- Pulls one end of a track's idler axle forward to tension the track.
- Datum: the idler's axis and the track's middle plane.
- It goes over a steel sleeve of 27 mm diameter on that axle.
- An M10 threaded rod, 60 mm long, runs forward from it; the rod's rear end must stand 23 mm ahead of the axis when pulled tight. The rod is steel and can be welded.
- Sideways room: the track's guide lugs end at 33.5 mm, the beam's leg begins at 55 mm. The rod's line is at 45 mm.
- The track's inner surface passes 90 mm from the axis.
- Load: 3 kN forward pull, including the track's standing tension.
- Mud and water; adjusted a few times a season.
- 600 a year.

This is a flat ring with one pull on it, so I laser it from 10 mm S235 and weld the rod to its edge. Centred at 45 mm it stands from 40 to 50 mm, clear of guide lugs and beam.

The outside radius is 23 mm. Towards the rod the ring is filled out to a 16 mm wide flat, which gives the M10 rod a square seat for its weld. The rod's tip then ends 83 mm from the axis, 7 mm short of the track.

The bore is 27.4 mm, so the eye slips over the sleeve. I shift it 0.2 mm towards the rod: under tension the loaded side then lies exactly on the sleeve's 13.5 mm radius, and the flat stands 23 mm ahead as asked. Beside the bore there are two sections of 9.3 x 10 mm; 3 kN on them is 16 MPa. Eye and rod are zinc-plated together.

The part in CadQuery (millimetres):

```python
"""Draw eye. Goes over a sleeve of the idler's axle; the draw rod is welded to its flat, on the -x side.
The origin is on the idler's axis, in the middle of the eye's thickness, 45 mm from the track's middle plane."""

import cadquery as cq

EYE_R, EYE_T, EYE_PLAY = 23, 10, 0.4
SLEEVE_D = 27

result = (
    cq.Workplane("XY", origin=(0, 0, -EYE_T / 2))
    .circle(EYE_R)
    .extrude(EYE_T)
    .polyline([(-EYE_R, -8), (-12, -19), (-12, 19), (-EYE_R, 8)])
    .close()
    .extrude(EYE_T)
    .moveTo(-EYE_PLAY / 2, 0)
    .circle((SLEEVE_D + EYE_PLAY) / 2)
    .cutThruAll()
)
```
